- Job: tie a patrol robot's front sensor hood and upper cover to two posts, and hold the sealed socket through which the hood's leads pass.
- Datum: centre of the socket, on the plate's underside. The plate lies on a 23° slope; y points up the slope.
- Below: two upright aluminium posts, 25 mm square, meet the underside at x = ±75, y = 8.
- Above: four M6 screws at x = ±45, y = ±40 come down through the covers and reach 6.8 mm past them.
- Socket: flange against the underside, two M4 screws at y = ±28. Its 39 mm body passes upward and carries a greased O-ring of 2 mm cord in a groove 37 mm in diameter, 2.6 to 5.3 mm above the flange. The ring wants 25% squeeze.
- Load: covers and sensors, about 8 kg, shaken on rough tracks.
- Outdoors, rain from above. 100 a year.

The seal sets the hole. A 2 mm cord squeezed by 25% needs 1.5 mm of radial room, so the bore is 37 + 2 × 1.5 = 40 mm. The ring enters from below, where a sharp edge would shave it; a cone 2 mm long at 20° opens the mouth to 41.5 mm and ends before the ring's seat begins at 2.6 mm.

Thickness is 8 mm. That covers the seal up to 5.3 mm and gives the M6 screws their full 6.8 mm of thread without nuts.

I cut it from 5052-H32 plate by laser, since it is flat and must weld to aluminium posts. The socket's hole is then bored, because a laser edge is too rough for an O-ring, and the six threads are drilled and tapped. At 192 × 108 mm the plate reaches 8.5 mm past the posts' outer faces, room for a fillet weld. The corners have R14.

The model, in FreeCAD:

```python
"""Hood plate."""

import math
import FreeCAD as App
import Part
from FreeCAD import Vector

HOOD_FIX_X = 45
HOOD_FIX_PITCH = 80
PLUG_HOLE = 40
SOCKET_FIX = 56
SEAL_LEAD_L, SEAL_LEAD_ANGLE = 2, 20  # the cone that squeezes a socket's greased O-ring into its bored hole
BEAM_X = 75
HOOD_PLATE_T = 8
Y = Vector(0, 1, 0)
BOTH = (1, -1)


def tan(degrees):
    return math.tan(math.radians(degrees))


HOOD_HOLES = [Vector(x * HOOD_FIX_X, y * HOOD_FIX_PITCH / 2, 0) for x in BOTH for y in BOTH]
SOCKET_SCREWS = [Y * (s * SOCKET_FIX / 2) for s in BOTH]


def seal_bore(length):
    """A harness socket's hole, from the face z = 0 that its O-ring enters by."""
    r = PLUG_HOLE / 2
    lead = Part.makeCone(r + SEAL_LEAD_L * tan(SEAL_LEAD_ANGLE), r, SEAL_LEAD_L)
    bore = Part.makeCylinder(r, length - SEAL_LEAD_L, Vector(0, 0, SEAL_LEAD_L))
    return lead.fuse(bore)


length, width = 2 * BEAM_X + 42, HOOD_FIX_PITCH + 28
plate = Part.makeBox(length, width, HOOD_PLATE_T, Vector(-length / 2, -width / 2, 0))
plate = plate.makeFillet(14, [e for e in plate.Edges if e.BoundBox.ZLength > HOOD_PLATE_T / 2])

holes = [Part.makeCylinder(3, HOOD_PLATE_T, p) for p in HOOD_HOLES]
holes += [Part.makeCylinder(2, HOOD_PLATE_T, p) for p in SOCKET_SCREWS]
for hole in holes:
    plate = plate.cut(hole)
plate = plate.cut(seal_bore(HOOD_PLATE_T))

result = plate.removeSplitter()
Part.show(result)
```
